- The weatherproof top of a farm robot's cargo box, on which crates stand.
- Datum: the middle of the box frame's top face, z = 0.
- The frame is 300 x 720 mm over its 20 mm rails. Cross rails at y = ±115 and at both ends carry the load with the side rails.
- Side rails have 5.5 mm upright holes at x = ±140, y = 0 and ±250. The side panels below them begin at z = -20, flush with the rails.
- A trim will cover each end from y = ±340 outward. Its M5 studs pass down at x = ±90, y = ±350.
- Load: 1,200 N on crates that span the rails.
- Rain must not reach the side rails' open slots. The top must be free of screw heads.
- 30 a year.

The rails carry the crates, so the lid is a skin that passes the load on and sheds rain. It is 1.5 mm 5052 sheet, laser-cut, folded along both sides and coated white. The largest field without a rail under it is 260 x 215 mm.

The side rims reach down to z = -20.5. They cover the rails' slots and the joint with the side panels. Their inner faces stand 0.6 mm off the rails, so that the folded lid still drops on.

The rims are 684 mm long and end 2 mm beyond the trims' inner edges. The flat top runs on to the full 720 mm, so the end rails are covered too and the trims lie on sheet. The lid is bedded in sealant on the rails, and the trims on the lid. Sealant also fills the notches beyond the rims' ends, where rain would otherwise creep under the sheet to the slots.

Six 5 mm holes along the sides take flush clinch studs, which pass through the rails and are tightened from inside. That keeps screw heads off the top. Four 5.5 mm holes let the trims' studs through.

CAD program (build123d, mm):

```python
"""Lid. Its underside is z = 0; flush clinch studs hold it from inside."""

from build123d import *

SIDES = (1, -1)
CLEAR = {3: 3.4, 4: 4.5, 5: 5.5, 6: 6.6, 8: 9}  # clearance holes, ISO 273
SHEET, BEND = 1.5, 1.5  # folded sheet and its inside radius
NOTCH = SHEET + BEND + 1  # the flat ends stand in this far from the rims' outer faces, clear of the bends
RAIL = 20
BOX_W = 300
BOX_L = 720
RAIL_X = (BOX_W - RAIL) / 2
RAIL_Y = (BOX_L - RAIL) / 2
LONG_L = BOX_L - 2 * RAIL
LID_RIM = 22
LID_STUDS = (-250, 0, 250)
TRIM_STUDS = (-90, 90)
LID_LAP = 2
FOLD_PLAY = 0.6
UP = (Align.CENTER, Align.CENTER, Align.MIN)


def folded(plane, *points, t=SHEET, r=BEND):
    """Section of a folded sheet that lies to the left of the line through the points."""
    near = [Vector(*p) for p in points]
    ways = [(b - a).normalized() for a, b in zip(near, near[1:])]
    left = [Vector(-w.Y, w.X) for w in ways]
    far = [near[0] + left[0] * t, *(p + (m + n) * (t / (1 + m.dot(n))) for p, m, n in zip(near[1:], left, left[1:])), near[-1] + left[-1] * t]
    with BuildSketch(plane) as section:
        Polygon(*near, *reversed(far), align=None)
        for k in range(1, len(near) - 1):
            turns_left = ways[k - 1].cross(ways[k]).Z > 0
            fillet(section.vertices().sort_by_distance(near[k])[0], r + t if turns_left else r)
            fillet(section.vertices().sort_by_distance(far[k])[0], r if turns_left else r + t)
    return section.sketch


half = BOX_W / 2 + FOLD_PLAY + SHEET
with BuildPart() as part:
    extrude(folded(Plane.XZ, (half, SHEET - LID_RIM), (half, SHEET), (-half, SHEET), (-half, SHEET - LID_RIM)), amount=LONG_L / 2 + LID_LAP, both=True)
    Box(2 * (half - NOTCH), BOX_L, SHEET, align=UP)  # its ends cover the top cross rails and run on under the trims
    with Locations(*[(sx * RAIL_X, y, SHEET) for sx in SIDES for y in LID_STUDS]):
        Hole(2.5, SHEET)
    with Locations(*[(x, sy * RAIL_Y, SHEET) for sy in SIDES for x in TRIM_STUDS]):
        Hole(CLEAR[5] / 2, SHEET)

result = part.part
```
